The front caster of a floor robot swivels on this pin and must pull out by hand, with about 15 N, for cleaning. Measured upward from the underside of the caster fork's roof, a 3.92 mm bore in the fork runs from 0 to 5 mm and a 4.25 mm bore in the robot's floor from 5 to 15 mm, chamfered by 0.5 mm at its lower mouth and square at its upper one. Just above that sits a split wire ring, 3.7 mm inside, 4.7 mm outside and 0.5 mm thick. The wheel turns 2.9 mm below the roof at 3.5 mm from the axis. Running into a sill puts 18 N sideways on the wheel, 18 mm below the floor's bore. Wet dust reaches the pin; 500,000 are made a year.

At this volume a headed pin wastes no bar, where a turned one would cut away most of its blank round the shank. C10C forms well, and a zinc coat protects it from wet dust.

The shank is 4 mm. It presses into the fork with 0.08 mm of interference and turns freely in the floor's bore. A sill gives 18 x 18 = 324 N mm at the mouth of that bore, or 52 MPa, which mild steel carries easily.

The 7 mm head is 1.2 mm high. It bears under the fork's roof and stays clear of the wheel.

The groove runs from 15.05 to 15.65 mm and is 3.2 mm across. Its depth gives the ring room to close to 3.2 + 2 x 0.5 = 4.2 mm, which passes the 4.25 mm bore. A pull must also close it, though, and no groove does that alone: the bore's square upper edge, 2.125 mm from the axis, meets the wire almost under its middle, at 2.1 mm, and holds the ring up instead of wedging it inward. With that edge the caster won't come out at 15 N. The floor's designer is therefore asked for a chamfer on it, 0.5 mm wide and 1 mm deep, which opens it to 5.25 mm. The ring can lie (3.7 - 3.2) / 2 = 0.25 mm to one side in its groove and so reach 2.35 + 0.25 = 2.6 mm from the axis; the chamfer, 2.625 mm from it at the top, takes it in even there. When the robot is lifted, the caster hangs about 1 mm lower, until the ring meets the chamfer.

A ring of 0.5 mm steel wire is too stiff, though. Closing a split ring takes 2/3 x E x I x s / R³, where s is what its circumference loses: here 3.14 x (4.7 - 4.25) = 1.41 mm, and so 2/3 x 190,000 x 0.00307 x 1.41 / 2.1³ = 59 N. With friction of 0.2 at the chamfer and in the groove, the pull is 0.92 times that, or 55 N. The ring's designer is therefore asked for 0.4 mm wire, still 3.7 mm inside and so 4.5 mm outside. It loses 0.785 mm and takes 2/3 x 190,000 x 0.00126 x 0.785 / 2.05³ = 14.5 N to close, which makes the pull about 13 N. It fits the same groove and chamfer. Friction varies, so the pull must still be measured on a caster with this ring in the chamfered floor; a deeper, gentler chamfer lowers it. The end is chamfered by 0.5 mm to enter the bore and the ring.

CAD program (CadQuery, mm):

```python
"""Caster stem."""

import cadquery as cq

STEM_D = 4
STEM_HEAD = (7, 1.2)
STEM_L = 17.5
STEM_GROOVE = (3.2, 15.05, 15.65)

(head, high), (groove, low, top), r = STEM_HEAD, STEM_GROOVE, STEM_D / 2

result = (
    cq.Workplane("XZ")                          # sketches in x and z
    .polyline([
        (0, -high), (head / 2, -high), (head / 2, 0), (r, 0),
        (r, low), (groove / 2, low), (groove / 2, top), (r, top),
        (r, STEM_L - 0.5), (r - 0.5, STEM_L), (0, STEM_L),
    ])
    .close()
    .revolve(360, (0, 0), (0, 1))
    .faces("<Z").edges().fillet(0.3)
)
```
